The underside of our lobby robot needs a cover that keeps hair and dust out of the wheel drives. It carries only itself, and comes off for wheel repairs. Heights are from the floor; radii and angles are from the robot's axis and its front.

- Chassis plate: underside at 16 mm, radius 134, with M3 threads on radius 122 at 13.5, 94, 128, 232, 266 and 346.5 degrees. It is cut back to 117 at the wheels, and ears 18 mm wide reach out to radius 155 above the skids.
- Six M4 screw heads hang 3.1 mm below the chassis plate, on radius 103.6, 15 degrees to each side of every wheel's axle.
- Three wheels, 100 mm across, with radial axles 50 high at 60, 180 and 300 degrees. They occupy radii 124 to 164.
- Six round skids, 20 mm across, on radius 146 at 16, 104, 136, 224, 256 and 344 degrees. They hang from 16 down to 5.
- Lower rim of the body: underside at 47, from radius 158 outward.

Keep everything at least 8 mm above the floor, screw heads included. Yearly need: 1,500.

The tray is a shallow dish that closes the space between chassis and rim while letting wheels and skids through. It is moulded in ABS with a 2.5 mm wall, as it carries no load.

Its underside lies 10 mm above the floor. Its upper face, at 12.5, passes only 0.4 mm below the M4 heads, so the wall can't grow thicker upward there, and warp can press it against them. The floor must therefore lie 1 mm lower, with its underside at 9, before the mould is made; that leaves 1.4 mm under the heads, and 1 mm more than the 8 mm asked for above the floor. The side slopes out to radius 166 at a height of 45, but the wall's inner edge rises to 46.6, which leaves only 0.4 mm under the rim. Warp can close that, so the side must end 1.6 mm lower, at 43.4, before the mould is made; that leaves 2 mm. Three openings start at radius 121, 3 mm inside the wheels, and run out through the edge. They are 107 mm wide at the bottom, so a 100 mm wheel clears them. Openings of 23 x 22 mm pass the 20 mm skids and the 18 mm ears above them.

Six sunk wells reach up to the chassis plate. The M3 heads sit inside them, about 1 mm above the underside, so they can't catch on the floor. The screw holes are 4 mm, because screws this far apart need room for moulding shrinkage. The window walls lean by 2 degrees for release.

CAD program (build123d, mm):

```python
"""Undertray."""

from math import cos, radians, sin, tan
from build123d import *

WALL = 2.5
DRAFT = 1
WELL_D, WELL_WALL = 11.5, 2  # sunk seat of an M3 screw
M3_CLEAR = 3.4
M3_WIDE = 4  # in mouldings whose screws lie far apart
RIM_Z = 47
TRAY_Z = 10
TRAY_LINE = [(0, TRAY_Z), (136, TRAY_Z, 16), (166, RIM_Z - 2)]
FIX_ANGLES = (13.5, 94, 128, 232, 266, 346.5)  # the tray's screws
TRAY_FIX_R = 122
CHASSIS_Z = 16
SKID = (20, 11)
SKID_R = 146
SKID_ANGLES = (16, 104, 136, 224, 256, 344)
WHEEL_ANGLES, WHEEL_R, MOTOR_R = (60, 180, 300), 50, 114  # MOTOR_R: face of the wheel motors, from which ROWS counts the wheels' two rows of rollers
ROWS = (20, 40)
Z = Vector(0, 0, 1)


def polar(r, angle, z=0):
    """A point round the body."""
    return Vector(r * sin(radians(angle)), -r * cos(radians(angle)), z)


def outline(points, plane=Plane.XY):
    """A face through (u, v) or (u, v, corner radius)."""
    face = Face(Wire.make_polygon([p[:2] for p in points]))
    for u, v, *radius in points:
        if radius:
            face = face.fillet_2d(radius[0], [face.vertices().sort_by_distance((u, v, 0))[0]])
    return plane * face


def inset(line, by):
    """An open line of (u, v, corner radius), moved to its left."""
    ways = [Vector(b[0] - a[0], b[1] - a[1]).normalized() for a, b in zip(line, line[1:])]
    moved = []
    for (u, v, *radius), a, b in zip(line, ways[:1] + ways, ways + ways[-1:]):
        shift = Z.cross(a + b) * (by / (1 + a.dot(b)))
        moved.append((u + shift.X, v + shift.Y, *(r - by if a.cross(b).Z > 0 else r + by for r in radius)))
    return moved


def walled(line, wall, plane=Plane.XZ):
    """The section of a wall that lies left of an open line."""
    return outline(line + inset(line, wall)[::-1], plane)


def peg(at, way, d, length, draft=0):
    """A round of diameter d at its start, which widens along its way by the draft."""
    plane = Plane(at, z_dir=way)
    if not draft:
        return Solid.make_cylinder(d / 2, length, plane)
    return Solid.make_cone(d / 2, d / 2 + length * tan(radians(draft)), length, plane)


def pad(plane, w, h, r, length, draft=0):
    """A rounded block that rises from a plane and widens by the draft."""
    grow = length * tan(radians(draft))
    ends = [outline([(i * (w / 2 + g), j * (h / 2 + g), r + g) for i, j in ((1, 1), (-1, 1), (-1, -1), (1, -1))], plane.offset(z)) for z, g in ((0, 0), (length, grow))]
    return Solid.make_loft([end.outer_wire() for end in ends], True) if draft else Solid.extrude(ends[0], plane.z_dir * length)


def well(foot, way, length, share=0):
    """A sunk screw seat: its outside (share 0) or its hollow (share 1)."""
    return peg(foot + way * WALL * share, way, WELL_D - 2 * WELL_WALL * share, length, DRAFT)


def well_hollow(foot, way, length, hole=M3_CLEAR):
    return well(foot, way, length, 1) + peg(foot, way, hole, WALL)


SKIDS = [polar(SKID_R, a) for a in SKID_ANGLES]


def wheel_windows(z, height, depth, draft=0):
    return [pad(Plane(polar(MOTOR_R + ROWS[0] - 13 + depth / 2, a, z), polar(1, a + 90), Z), 2 * WHEEL_R + 7, depth, 9, height, draft) for a in WHEEL_ANGLES]


feet = [polar(TRAY_FIX_R, a, CHASSIS_Z) for a in FIX_ANGLES]
with BuildPart() as tray:
    revolve(walled(TRAY_LINE, WALL))
    add([well(p, -Z, CHASSIS_Z - TRAY_Z - 1) for p in feet])
    add([well_hollow(p, -Z, 10, M3_WIDE) for p in feet], mode=Mode.SUBTRACT)
    add(wheel_windows(TRAY_Z - 1, 45, 60, 2), mode=Mode.SUBTRACT)
    add([pad(Plane(p + Z * (TRAY_Z - 1), p, Z), SKID[0] + 3, SKID[0] + 2, 3, 33, 2) for p in SKIDS], mode=Mode.SUBTRACT)

result = tray.part
```
